Under a picking robot's platform, a turning spindle is held in two ball bearings. This part clamps their inner rings from below.

Datum: lower face of the lower inner ring, measured downward.
- Spindle: aluminium, thread M45 × 1 from 1 to 6.5 mm.
- The inner ring's face is Ø45 to about Ø49. The outer ring and seal stand still and must not be touched.
- The fixed housing has a bore of Ø55 down to 3 mm, where its flat underside begins, Ø66 across.
- A tool, Ø72 at its top, starts at 8 mm and turns with the spindle.
- Load: 200 N of bearing preload and light pushes on the tool from below.
- Dust should be kept from the bearing without rubbing.
- It is tightened from below, before the tool is fitted, and medium-strength thread locker keeps it from working loose.
- 150 a year.

Only 8 mm of height is free, so this is a flat ring nut, 6.55 mm high, which leaves 1.5 mm above the tool. With the load so small, about five turns of M45 × 1 are plenty. Stainless 303 turns well, needs no coating and avoids aluminium running on aluminium in a fine thread.

A raised face of Ø49, 0.5 mm high, touches the inner ring alone. Thread and face are cut in one chucking, so the ring is pressed squarely.

The rest is a shield. The body, Ø54, stands in the Ø55 bore with 0.5 mm all round, and a collar of Ø62, 3 mm thick, covers the bore's mouth from below with another 0.5 mm. Dust has to turn a corner through a narrow gap, and nothing rubs.

Flats for a spanner would cut into the shield's rim. Two 4 mm holes on Ø54 take a pin spanner from below; they run right through, so the shield is open at these two spots.

The part in build123d (millimetres):

```python
"""Spindle nut. z points up; the brief's datum, the lower face of the inner ring, lies at z = -53.95."""

from functools import cache
from math import cos, radians, sin
from build123d import *

BEARING_BORE = 45
BEARING_SEAT = -54
PLATFORM_LIP_D = 55
PRELOAD = 0.1
NUT_END = -60.5
NUT_COLLAR_D = 62
NUT_COLLAR_T = 3
NUT_GAP = 0.5
NUT_PIN_D = 4
NUT_PIN_CIRCLE = 54
SPINDLE_SHOULDER_D = 49
HIGH = (Align.CENTER, Align.CENTER, Align.MAX)
FLIP = Rot(180, 0, 0)


def polar(r, angle):
    return r * cos(radians(angle)), r * sin(radians(angle))


def ring_of(circle, count, start=0):
    return [polar(circle / 2, start + 360 * k / count) for k in range(count)]


def below(points, z):
    """Places on a face that looks down."""
    return [Pos(x, y, z) * FLIP for x, y in points]


def bore(d, depth):
    Cylinder(d / 2, depth, align=HIGH, mode=Mode.SUBTRACT)


def half_section(corners):
    """The face that is revolved about z, from (diameter, z) corners."""
    with BuildSketch(Plane.XZ) as section:
        Polygon(*[(d / 2, z) for d, z in corners], align=None)
    return section.sketch


NUT_FACE = BEARING_SEAT + PRELOAD / 2
NUT_PINS = ring_of(NUT_PIN_CIRCLE, 2)


def nut_outside():
    """From the face on the inner ring to the collar, which shields the bearing; (diameter, z) corners."""
    body, step, collar = PLATFORM_LIP_D - 2 * NUT_GAP, NUT_FACE - NUT_GAP, NUT_END + NUT_COLLAR_T
    return [(SPINDLE_SHOULDER_D, NUT_FACE), (SPINDLE_SHOULDER_D, step), (body, step), (body, collar), (NUT_COLLAR_D, collar), (NUT_COLLAR_D, NUT_END)]


@cache
def make_spindle_nut():
    with BuildPart() as part:
        revolve(half_section([*nut_outside(), (BEARING_BORE, NUT_END), (BEARING_BORE, NUT_FACE)]), Axis.Z)
        with Locations(*below(NUT_PINS, NUT_END)):
            bore(NUT_PIN_D, NUT_FACE - NUT_END)
    return part.part


result = make_spindle_nut()
```
